Keep radiant heat off the front of an aluminium ledge that hangs 140 mm above steel plate at 1,100 °C, for 30 s in every 90 s.

- Datum: tool axis at (0, 0), x forward, seen in plan.
- Ledge edges to cover: x up to 222, y from -128 to 140. Behind x = 124 the far edge steps in to y = 128.
- A moving shield covers everything up to x = 114. Its top runs 7 mm below the ledge. Screw heads on it, 5.5 mm across at x = 102, rise to 4 mm below the ledge.
- M3 threads in the ledge at x = 124 and 208, y = ±60, with ceramic washers 2 mm thick.
- Four M5 screw heads, 8.5 mm across and 5 mm high, hang from the ledge at x = 152 and 192, y = ±101.
- 20 a year.

At this temperature nearly all the heat arrives as radiation, so a bright sheet with an air gap behind it does more than thickness would. I use 2 mm aluminium, left unpainted. The ceramic washers hold it 2 mm off the ledge and pass little heat.

The outline follows the ledge on three sides. The fourth edge lies at x = 106, so it laps 8 mm over the moving shield. The gap between them is 3 mm high, so only rays flatter than about 20° get through. Another 1.3 mm of lap would fail: the moving screw heads reach x = 104.75 and rise to the sheet's underside.

Four holes of 10.5 mm let the M5 heads through, because those hang lower than the sheet. Four holes of 3.4 mm take its own screws.

It is flat, so it is laser-cut. Its edges are broken by hand, because a tumbler would dull the bright faces, and a dull sheet takes in more heat.

The part in FreeCAD (millimetres):

```python
"""Front shield."""

import FreeCAD as App
import Part
from FreeCAD import Vector


CLEARANCE = {3: 3.4, 4: 4.5, 5: 5.5, 6: 6.6, 8: 9, 10: 11, 12: 13.5, 16: 17.5}
CAP_HEAD = {3: (5.5, 2.5), 4: (7, 3), 5: (8.5, 4), 6: (10, 5), 8: (13, 6), 10: (16, 8), 12: (18, 10), 16: (24, 14)}  # ISO 4762: across, key
FRAME_IN = 128
BOX_BACK = -148
BOX_FRONT = 218
BOX_SIDE = 108
BOX_WALL = 2
TRAVERSE = 136
SPINDLE_X = 172
END_PLATE = 10
END_HOLES = [(-20, 0), (20, 0)]
HEAT_SHIELD = (228, TRAVERSE + 2 * FRAME_IN)
SHIELD_LAP = 8
FRONT_SHIELD_HOLES = [(x, y) for x in (124, 208) for y in (-60, 60)]


def shifted(points, by):
    return [(x + by[0], y + by[1]) for x, y in points]


def disc(d, z0, z1, points):
    """Round recesses from z0 to z1."""
    return [Part.makeCylinder(d / 2, z1 - z0, Vector(x, y, z0)) for x, y in points]


def prism(outline, z0, z1, radius):
    """A polygon with rounded corners, extruded from z0 to z1."""
    points = [Vector(x, y, z0) for x, y in outline]
    solid = Part.Face(Part.makePolygon(points + points[:1])).extrude(Vector(0, 0, z1 - z0))
    corners = [e for e in solid.Edges if e.BoundBox.ZLength > (z1 - z0) / 2]
    return solid.makeFillet(radius, corners)


LEDGE = [(-124, -FRAME_IN), (BOX_FRONT + 4, -FRAME_IN), (BOX_FRONT + 4, 140), (124, 140), (124, FRAME_IN), (-124, FRAME_IN), (BOX_BACK - 2, BOX_SIDE), (BOX_BACK - 2, -BOX_SIDE)]
BOX_IN = BOX_SIDE - BOX_WALL
END_PLATE_FEET = [p for side in (-1, 1) for p in shifted(END_HOLES, (SPINDLE_X, side * (BOX_IN - END_PLATE / 2)))]


def ledge_shield(holes):
    """Bright sheet, which an air gap parts from the ledge"""
    sheet = prism(LEDGE, 0, BOX_WALL, 4)
    front = Part.makeBox(200, 400, BOX_WALL + 2, Vector(HEAT_SHIELD[0] / 2 - SHIELD_LAP, -200, -1))
    return sheet.common(front).cut(disc(CLEARANCE[3], 0, BOX_WALL, holes))


shield = ledge_shield(FRONT_SHIELD_HOLES)
shield = shield.cut(disc(CAP_HEAD[5][0] + 2, 0, BOX_WALL, END_PLATE_FEET))

result = shield
Part.show(result)
```
